- The central gear of an ornamental train in a wall clock. It passes motion on to other gears and carries a show wheel in front.
- Datum: its own back face, z forward.
- Turns on a fixed brass sleeve, 10 mm across and 11.4 mm long, between a 17 mm boss at z 0 and a 20 mm washer at z 11.4. End float wanted: 0.2 to 0.5 mm.
- Meshes, at z 0 to 4, with two 50-tooth gears at 75 mm centres and two 36-tooth gears at 64.5 mm. Module 1.5, 20° pressure angle, about 0.3 mm of backlash at each mesh before paint.
- Show wheel: back face at z 8.5, 2.5 mm thick at the bore, which is 15 mm with two flats 13.5 mm apart.
- Torque 2.3 N mm at most, 1.8 rpm, dry rooms.
- Seen through the show wheel's holes; silver look.
- 20,000 a year.

Centres of 75 mm to a 50-tooth gear of module 1.5 leave 50 teeth for this one. At 2.3 N mm the tooth force is 2.3 / 37.5 = 0.06 N, so moulded ABS with silver paint is strong enough. Each tooth is 0.15 mm thin, which gives half of the backlash.

The toothed rim is 4 mm thick and the web 3 mm, pierced by six 17 mm holes for looks and lightness. A 17 mm hub rises to z 8.5 as the show wheel's shoulder. Above it a 14.8 mm spigot, with flats 13.3 mm apart, carries the torque, so the cement only has to hold the wheel on.

The spigot ends at z 11, which leaves 0.4 mm of float under the washer. The bore is 10.4 mm at the back and tapers to about 10.2 mm at the front, so it leaves its core pin and still runs freely on the sleeve.

CAD program (FreeCAD, mm):

```python
"""Sun gear. Its back face, the brief's z 0, is at z 42 here; z runs forward in both."""

from math import atan, cos, pi, radians, sin, tan
import FreeCAD as App
import Part
from FreeCAD import Vector

DRAFT = 1
LEAST_DRAFT = 0.6
ROOT_R = 0.7
MODULE, PRESSURE_ANGLE = 1.5, 20
PLAY = 0.2
BACKLASH = 0.2
LARGE = 50
PIERCING = (6, 17, 21)  # holes: count, diameter, radius
GEAR_Z = 42
GEAR_T = 4
WEB_T = 3
WHEEL_Z = 50.5
WHEEL_WEB = 2.5
SUN_HUB_D = 17
SPIGOT_D = 15
SPIGOT_FLATS = 13.5
SLEEVE_D = 10


def cone(r, z0, z1, draft=DRAFT):
    """A round boss or hole of radius r at z0, drafted toward z1."""
    high = abs(z1 - z0)
    return Part.makeCone(
        r, r - high * tan(radians(draft)), high, Vector(0, 0, z0), Vector(0, 0, z1 - z0)
    )


def cored(d, z0, z1):
    """A moulded hole, d across at z0."""
    return cone(d / 2, z0, z1, LEAST_DRAFT)


def spline(points):
    curve = Part.BSplineCurve()
    curve.interpolate(points)
    return curve.toShape()


def outline(path, z, inset=0):
    """The wire along a path of teeth at height z, drawn in by inset."""
    points, moved = [Vector(x, y, z) for x, y in path], []
    for a, b, c in zip(points[-1:] + points, points, points[1:] + points):
        u, v = (b - a).normalize(), (c - b).normalize()
        moved.append(b + Vector(0, 0, 1).cross(u + v) * (inset / (1 + u.dot(v))))
    edges = []
    for i in range(0, len(moved), 10):
        tooth = moved[i:i + 10]
        edges += [
            spline(tooth[:5]),
            Part.LineSegment(tooth[4], tooth[5]).toShape(),
            spline(tooth[5:]),
            Part.LineSegment(tooth[9], moved[(i + 10) % len(moved)]).toShape(),
        ]
    return Part.Wire(edges)


def drafted(path, z0, z1):
    """A path raised from z0 to z1 with draft."""
    inset = abs(z1 - z0) * tan(radians(DRAFT))
    return Part.makeLoft([outline(path, z0), outline(path, z1, inset)], True, True)


def involute(teeth, module=MODULE):
    """Ten points for each tooth: five up one flank, five down the other."""
    pitch_r = module * teeth / 2
    base_r, root_r, tip_r = pitch_r * cos(radians(PRESSURE_ANGLE)), pitch_r - 1.25 * module, pitch_r + module

    def unwound(r):
        t = max((r / base_r) ** 2 - 1, 0) ** 0.5
        return t - atan(t)

    def point(k, side, r):
        a = 2 * pi * k / teeth + side * ((pi - BACKLASH) * module / (4 * pitch_r) + unwound(pitch_r) - unwound(r))
        return r * cos(a), r * sin(a)

    flank = [root_r + (tip_r - root_r) * f for f in (0, 0.3, 0.55, 0.8, 1)]
    path = []
    for k in range(teeth):
        path += [point(k, -1, r) for r in flank] + [point(k, 1, r) for r in flank[::-1]]
    return path


def pierce(count, d, r, z0, z1):
    tool = cored(d, z1, z0).translated(Vector(r, 0, 0))
    return [tool.rotated(Vector(0, 0, 0), Vector(0, 0, 1), 360 * k / count) for k in range(count)]


def gear_disc(teeth):
    disc = drafted(involute(teeth), GEAR_Z, GEAR_Z + GEAR_T)
    recess = Part.makeCylinder(MODULE * (teeth - 5.5) / 2, GEAR_T - WEB_T, Vector(0, 0, GEAR_Z + WEB_T))
    return disc.cut(recess).cut(pierce(*PIERCING, GEAR_Z, GEAR_Z + GEAR_T))


def flatted(d, across, z0, z1):
    # the quarter turn puts the cylinder's seam where a flat removes it
    rod = Part.makeCylinder(d / 2, z1 - z0, Vector(0, 0, z0)).rotated(Vector(0, 0, 0), Vector(0, 0, 1), 90)
    return rod.common(Part.makeBox(2 * d, across, z1 - z0, Vector(-d, -across / 2, z0)))


web_top = GEAR_Z + WEB_T
wheel = gear_disc(LARGE).fuse(cone(SUN_HUB_D / 2, GEAR_Z, WHEEL_Z)).removeSplitter()
# the circles about the axis at the top of the web
roots = [
    edge
    for edge in wheel.Edges
    if isinstance(edge.Curve, Part.Circle) and (edge.Curve.Center - Vector(0, 0, web_top)).Length < 0.1
]
wheel = wheel.makeFillet(ROOT_R, roots)
wheel = wheel.fuse(flatted(SPIGOT_D - 0.2, SPIGOT_FLATS - 0.2, WHEEL_Z, WHEEL_Z + WHEEL_WEB))
wheel = wheel.cut(cored(SLEEVE_D + 2 * PLAY, GEAR_Z, WHEEL_Z + WHEEL_WEB))

result = wheel
Part.show(result)
```
